In a benchtop chiller the air filter stands in front of a narrower condenser opening. Open slots in the cabinet's cheeks would let dusty air slip in behind the filter's ends. One of these parts shuts the gap on each side of the opening. Dimensions in mm: x back from the cabinet's front face, y out from the centreline, z up from the bench.

- Filter: rear face at x 28, free to move back to x 28.5. It slides out sideways and must not rub.
- Bulkhead: front face at x 44.6. Its opening reaches y 116, from z 44 to 266.
- Nuts stand 2 mm proud of the bulkhead from y 137 outwards.
- The filter's guides have their faces at z 39 and 366. Their rear stops reach out to y 110.
- A 12 mm finger from the cheek slot must not reach the fins.
- Two per machine: 6,000 a year.

What is needed is a wall from the filter back to the bulkhead, and an L of 1.2 mm DC01 steel gives the wall and its weld flange with one bend.

The wall stands at y 119, 3 mm outside the opening and clear of the guides' stops. Its front edge is at x 29.1, 0.6 mm behind the filter's rearmost place at 28.5. An edge at x 28.6 would all but close the gap, but 0.1 mm is less than bent sheet holds. With ±0.2 mm on the wall and as much on the guides' stops, that edge could stand 0.3 mm in the filter's way and rub. At x 29.1 the gap behind the filter, when it is back against its stops, is 0.2 to 1 mm. The height of 326.4 mm leaves 0.3 mm to each guide.

The flange turns outwards, because the opening lies on the inner side. It is 16 mm wide and ends at y 135, 2 mm before the nuts.

The L has no holes and is the same at both ends, so turned end for end it fits the other side. It is cut by laser, spot-welded to the bulkhead and powder-coated with it. The price of the wall is that the filter's outer ends, beyond y 119, clean hardly any air.

CAD program (OpenSCAD, mm):

```openscad
// Filter baffle. x and y are as in the brief; z 0 is at half the baffle's height, 202.5 above the bench.

$fn = 96;

T = 1.2;
R = 2;
BULK = 44.6;
SLOT_Z = [38, 367];
FILTER_X = 13;
FILTER_T = 15;
FIN = 0.15;
FIN_PITCH = 3;
FINS = 79;
COIL_HW = ((FINS - 1) * FIN_PITCH + FIN) / 2;

// Points on an arc about c, from angle a to angle b.
function arc(c, r, a, b, n = $fn / 4) =
    [for (i = [0:n]) let (w = a + (b - a) * i / n) c + r * [cos(w), sin(w)]];

// A strip bent up at a right angle, from start along x to the corner, then along y to end;
// these lie on its outer face, and r is the radius inside the bend.
module bent(start, corner, end, span, t = T, r = R) {
    c = corner + [-(r + t), r + t];
    translate([0, 0, span[0]])
        linear_extrude(span[1] - span[0])
            polygon(concat(
                [start],
                arc(c, r + t, -90, 0),
                [end, end - [t, 0]],
                arc(c, r, 0, -90),
                [start + [0, t]]
            ));
}

h = (SLOT_Z[1] - SLOT_Z[0]) / 2 - 1.3;

bent([FILTER_X + FILTER_T + 1.1, COIL_HW + 2], [BULK, COIL_HW + 2], [BULK, COIL_HW + 18], [-h, h]);
```
